Each swinging blade of a mower rotor needs a pivot that takes its pull and that the owner can replace.

Interfaces, all on the pivot axis:

- Carrier above: a plate 10 mm thick with a reamed 18 mm hole.
- Blade below it: 5 mm thick, with a 24.4 mm hole. It must swing freely.
- An M12 bolt comes from below, its head 7.5 mm high. A nut on a hardened washer, 35 mm across, sits on top of the carrier.
- The blade is cranked, so its cutting edge lies 16 mm below its underside at the pivot. Nothing may hang lower than that edge.

The rotor turns at 3,000 rpm, and the blade pulls outward with 7 kN. The bolt should only clamp, not carry this pull. The pivot works in grit and wet grass. 1,200 a year, plus spares.

To keep the pull off the bolt, the bush itself enters the carrier. Its ground spigot is 17.97 mm in diameter and 9 mm long; a groove at its root and a chamfer at its end leave 6.5 mm to bear, so 7 kN presses on the hole with 60 MPa. It stops 1 mm short of the carrier's upper face, so the nut clamps the bush's shoulder against the plate and not the spigot's end against the washer.

The blade turns on a 24 mm body that is 6 mm long. That leaves the 5 mm blade 1 mm of play however hard the bolt is tightened, at 7,000 / (24 x 5) = 58 MPa. A flange of 36 x 4 mm holds the blade up. Flange and bolt head together hang 11.5 mm down, above the cutting edge.

All faces are round about one axis, so the bush is turned from C45 bar, with grinding stock left on the spigot. The bore is 12.5 mm.

The groove at the spigot's root is 2 mm wide and 0.3 mm deep, and lets the grinding wheel run out. Without it the wheel would leave a radius at the shoulder. With 0.015 mm of play all round, even a 0.2 mm radius there holds the shoulder off the edge of the carrier's hole, and the bolt loses its grip as that edge crushes. The groove's own corners have a 0.2 mm radius, which ends 0.1 mm short of that edge even when the spigot is pulled to one side. It is turned before the spigot is ground, so its depth counts from the ground size.

The model, in build123d:

```python
"""Blade bush."""

from functools import cache
from math import acos, sin, tan
from build123d import *

hub_play = 0.03
blade_t = 5
blade_bush_d = 24
blade_spigot_d, blade_spigot_l = 18, 9


def outline(*corners):
    """A face through corners (x, y); a third number rounds the corner, or chamfers it if negative."""
    points = [Vector(c[0], c[1]) for c in corners]
    ends, edges = [], []
    for k, (p, corner) in enumerate(zip(points, corners)):
        back, on = (points[k - 1] - p).normalized(), (points[(k + 1) % len(points)] - p).normalized()
        r = corner[2] if len(corner) > 2 else 0
        half = acos(max(-1, min(1, back.dot(on)))) / 2
        reach = r / tan(half) if r > 0 else -r
        ends.append((p + back * reach, p + (back + on).normalized() * (r / sin(half) - r) if r > 0 else None, p + on * reach))
    for k, (a, middle, b) in enumerate(ends):
        if (a - ends[k - 1][2]).length > 1e-6:
            edges.append(Edge.make_line(ends[k - 1][2], a))
        if (b - a).length > 1e-6:
            edges.append(Edge.make_line(a, b) if middle is None else Edge.make_three_point_arc(a, middle, b))
    face = Face(Wire(edges))
    return face if face.normal_at().Z > 0 else Face(Wire([e.reversed() for e in edges[::-1]]))


def section(*corners):
    """Half the section of a round piece, as (radius, z)."""
    return Plane.XZ * outline(*corners)


blade_bush_l, blade_flange_t = blade_t + 1, 4
relief_w, relief_depth, relief_r = 2, 0.3, 0.2  # the grinding wheel runs out in this groove, so that the shoulder seats


@cache
def make_blade_bush(stock=0):
    """Its ground spigot sits in the carrier and takes the blade's pull of 7 kN; the bolt only clamps its shoulder up against the carrier. The flange's upper face, on which the blade rests, is z = 0."""
    bore, r, spigot, end = 6.25, blade_bush_d / 2, (blade_spigot_d - hub_play) / 2 + stock, blade_bush_l + blade_spigot_l
    relief, relief_end = spigot - stock - relief_depth, blade_bush_l + relief_w  # turned to its final size before grinding
    with BuildPart() as part:
        revolve(section((bore, -blade_flange_t), (r + 6, -blade_flange_t, -1), (r + 6, 0), (r, 0), (r, blade_bush_l, -0.3), (relief, blade_bush_l, relief_r), (relief, relief_end, relief_r), (spigot, relief_end), (spigot, end, -0.5 - stock), (bore, end)), Axis.Z)
    return part.part


result = make_blade_bush()
```
